A play spoon for a toy dishwasher's cutlery, three to a set, 15,000 a year.
- It stands handle down, leaning in a tumbler 77 mm high, with a 6 mm floor and a 50 mm mouth. A child should be able to pick it out by its head.
- The tumbler stands on a rack with 138 mm free above it.
- It must be recognisable as a spoon, with a hollow that a finger can feel.
- Children pull on it with up to 90 N, drop it and put it in their mouths: no splinters, no sharp edges, no small pieces.
- It should be cheap to make in large numbers.

The tumbler and the free height leave a range for the length. At 105 mm, half of the spoon's head or more stands above the rim even when it leans, and upright it reaches only 111 mm above the rack.

It is routed flat from 4 mm beech, many to a board, with the grain along the handle. Cut across the grain, an 11 mm handle would snap easily. Lengthwise, a 90 N pull gives 90 / 43 = 2 MPa.

The head is an oval, 31 mm wide and about 41 long. It runs into the handle through 8 mm radii, so there is no notch for a crack to start from. The hollow is 1.5 mm deep, set in 3 mm from the edge, and leaves 2.5 mm of wood beneath. That is shallow, but a finger feels it, and one pass of a round-cornered cutter makes it.

The handle's end is a half circle, and all outer edges are rounded to 1 mm before painting.

The part in FreeCAD (millimetres):

```python
"""Spoon."""

import math

import FreeCAD as App
import Part
from FreeCAD import Vector

SMALL_R = 1
WELL_R = 3
CUTLERY_T = 4
SPOON_L = 105
HANDLE_L = 75
HANDLE_W = 11
NECK_R = 8
SPOON_W, OVAL_L, OVAL_R, OVAL_TIP, DISH_RIM, DISH_DEEP = 31, 41.5, 26, 13, 3, 1.5


def make_cutlery(head):
    """A head on a round-ended handle that stands on the origin and runs along y."""
    r = HANDLE_W / 2
    z = -CUTLERY_T / 2
    a, b = Vector(r, r, z), Vector(r, HANDLE_L - r, z)
    c, d = Vector(-r, HANDLE_L - r, z), Vector(-r, r, z)
    handle = Part.Face(Part.Wire([
        Part.LineSegment(a, b).toShape(),
        Part.Arc(b, Vector(0, HANDLE_L, z), c).toShape(),
        Part.LineSegment(c, d).toShape(),
        Part.Arc(d, Vector(0, 0, z), a).toShape(),
    ]))
    up = Vector(0, 0, CUTLERY_T)
    body = handle.extrude(up).fuse(head.extrude(up)).removeSplitter()

    necks = [
        e for e in body.Edges
        if abs(e.CenterOfMass.z) < 0.01
        and abs(e.CenterOfMass.x) < HANDLE_W / 2 + 1
        and HANDLE_W < e.CenterOfMass.y < HANDLE_L - HANDLE_W / 2
    ]
    body = body.makeFillet(NECK_R, necks)

    rims = [e for e in body.Edges if abs(e.CenterOfMass.z) > CUTLERY_T / 2 - 0.01]
    return body.makeFillet(SMALL_R, rims)


def oval(z=0, inset=0):
    """Two wide side arcs joined by two tangent tip arcs."""
    mid = SPOON_L - OVAL_L / 2
    side = OVAL_R - SPOON_W / 2  # from the middle to the centre of a side arc
    reach = OVAL_R - OVAL_TIP
    tip = math.sqrt(reach**2 - side**2)  # from the middle to the centre of a tip arc

    # where the side arcs meet the tip arcs
    x = (OVAL_R - inset) * side / reach - side
    y = (OVAL_R - inset) * tip / reach
    half_w = SPOON_W / 2 - inset
    half_l = tip + OVAL_TIP - inset

    a, b = Vector(x, mid - y, z), Vector(x, mid + y, z)
    c, d = Vector(-x, mid + y, z), Vector(-x, mid - y, z)
    return Part.Face(Part.Wire([
        Part.Arc(a, Vector(half_w, mid, z), b).toShape(),
        Part.Arc(b, Vector(0, mid + half_l, z), c).toShape(),
        Part.Arc(c, Vector(-half_w, mid, z), d).toShape(),
        Part.Arc(d, Vector(0, mid - half_l, z), a).toShape(),
    ]))


floor = CUTLERY_T / 2 - DISH_DEEP
dish = oval(floor, DISH_RIM).extrude(Vector(0, 0, 2 * WELL_R))
dish = dish.makeFillet(
    WELL_R, [e for e in dish.Edges if e.CenterOfMass.z < floor + 0.01]
)

spoon = make_cutlery(oval(-CUTLERY_T / 2)).cut(dish)

result = spoon
Part.show(result)
```
